The brush roller of a robot vacuum is a plastic tube, driven through a square at its far end. The near end needs a cap that carries it in a bearing. Distances are from the tube's end face, outward.

1. Tube: 18 mm outside, 8 mm bore, with two holes in its end, 2.5 mm in diameter and 4 mm deep, 6.5 mm to each side of the axis.
2. Bearing: an oiled bronze bush, 6 mm bore and 5 mm long, whose face is at 3.6 mm.
3. The roller may shift at most 0.5 mm toward the bush, so that the square stays well home in its socket.
4. It turns at 1,330 rpm, with up to 5 N across the bearing.
5. Hair winds along the roller and must be kept from the bush.
6. The cap stays on the tube for life and must not turn in it.
7. 60,000 a year.

Acetal runs well on oiled bronze and moulds to a close journal, so plug, shoulder and journal are one piece. At 1,330 rpm the journal rubs at about 0.4 m/s, and 5 N on 6 × 5 mm is only 0.17 MPa.

The journal measures 5.94 mm at its root and tapers slightly toward the tip, so it leaves the mould and enters the bush easily. An 8 mm shoulder ends at 3.4 mm. That leaves 0.2 mm before it meets the bush, so the drive stays engaged.

A disc of 26 mm diameter overhangs the tube by 4 mm all round and stops hair on its way to the bearing.

The plug goes 7.5 mm into the tube. Six crush ribs, 0.15 mm over the bore, hold it without a close tolerance, and two pegs in the tube's holes stop it turning. Plug and journal are cored out, which keeps the walls even and the journal round.

The model, in build123d:

```python
"""Idle cap. The idle end: a journal, and a shoulder that runs against the bush and keeps the square home."""

import math
from build123d import *

DRAFT = 1
LEAD_IN = 0.4  # bevel at the tips of plug, pegs and journal
TIGHT = 0.03
GRIP = 0.2
SIDES = (1, -1)  # the two sides of the axis
CORE_BORE = 8
CAP_PEG, CAP_PEG_R = (2.5, 4), 6.5  # diameter and depth of the holes that key the end caps


def polar(r, angle, about=(0, 0)):
    return about[0] + r * math.cos(math.radians(angle)), about[1] + r * math.sin(math.radians(angle))


def disc(d, at=(0, 0)):
    return Face(Wire.make_circle(d / 2, Plane((*at, 0))))


def outline(*corners):
    """A closed outline. A corner is (x, y) or (x, y, radius); [x, y] is a point on an arc between its neighbours."""
    edges = []
    for k, corner in enumerate(corners):
        after, beyond = corners[(k + 1) % len(corners)], corners[(k + 2) % len(corners)]
        if isinstance(corner, tuple):
            edges.append(Edge.make_three_point_arc(corner[:2], tuple(after), beyond[:2]) if isinstance(after, list) else Edge.make_line(corner[:2], after[:2]))
    face = Face(Wire(edges))
    for x, y, r in (c for c in corners if len(c) == 3 and c[2]):
        face = face.fillet_2d(r, [face.vertices().sort_by_distance((x, y, 0))[0]])
    return face if face.normal_at().Z > 0 else -face


def ribbed(d, tip, ribs, at=(0, 0)):
    """A circle with crush ribs or a straight knurl, which stand out or in to the diameter tip."""
    half = math.degrees(3 * abs(tip - d) / 2 / d)
    return outline(*[kind(polar(size / 2, 360 * k / ribs + turn, at)) for k in range(ribs) for kind, size, turn in ((tuple, d, -half), (tuple, tip, 0), (tuple, d, half), (list, d, 180 / ribs))])


def prism(face, z0, z1, lean=0):
    """The outline is true at z0, and its walls lean in toward z1."""
    solid = Solid.extrude(Pos(0, 0, z0) * face.face(), (0, 0, z1 - z0))
    walls = [f for f in solid.faces() if abs(f.center().Z - z0) > 1e-4 and abs(f.center().Z - z1) > 1e-4]
    return solid.draft(walls, Plane((0, 0, z0), z_dir=(0, 0, z1 - z0)), lean) if lean else solid


def turned(*profile, at=(0, 0), start=0, sweep=360):
    """A profile in (r, z), revolved."""
    return Pos(*at) * Rot(0, 0, start) * Solid.revolve(Plane.XZ * outline(*profile), sweep, Axis.Z)


def several(items):
    return list(items) if isinstance(items, list) else [items]


def pad(faces, z0, z1, lean=0):
    add([prism(face, z0, z1, lean) for face in several(faces)])


def pocket(faces, z0, z1, lean=0):
    cut([prism(face, z0, z1, lean) for face in several(faces)])


def cut(solids):
    add(solids, mode=Mode.SUBTRACT)


CAP_PEGS = [(0, s * CAP_PEG_R) for s in SIDES]


def cap_plug():
    """Plug, pegs and hair guard, which both end caps have."""
    bore, (peg, deep) = CORE_BORE / 2, CAP_PEG
    with BuildPart() as cap:
        add(turned((bore - 1.7, -7.5), (bore - LEAD_IN, -7.5), (bore - 0.05, -7), (bore + TIGHT / 2, 0), (13, 0), (13, 1.6), (7, 2), (0, 2), (0, 0), (bore - 1.8, 0)))
        pad(ribbed(CORE_BORE - 0.3, CORE_BORE + GRIP - 0.05, 6) - disc(CORE_BORE - 2), 0.5, -6)
        add([turned((0, 0), (peg / 2 - 0.02, 0), (peg / 2 - 0.04, 1 - deep), (peg / 2 - LEAD_IN, 0.4 - deep), (0, 0.4 - deep), at=at) for at in CAP_PEGS])
    return cap.part


IDLE_GAP = 3.6

with BuildPart() as cap:
    add(cap_plug())
    add(turned((0, 2), (4.2, 2), (4, IDLE_GAP - 0.2), (2.97, IDLE_GAP - 0.2), (2.92, 8.8), (2.92 - LEAD_IN, 9.2), (0, 9.2)))
    pocket(disc(2.6), 0, 7.8, DRAFT)

result = cap.part
```
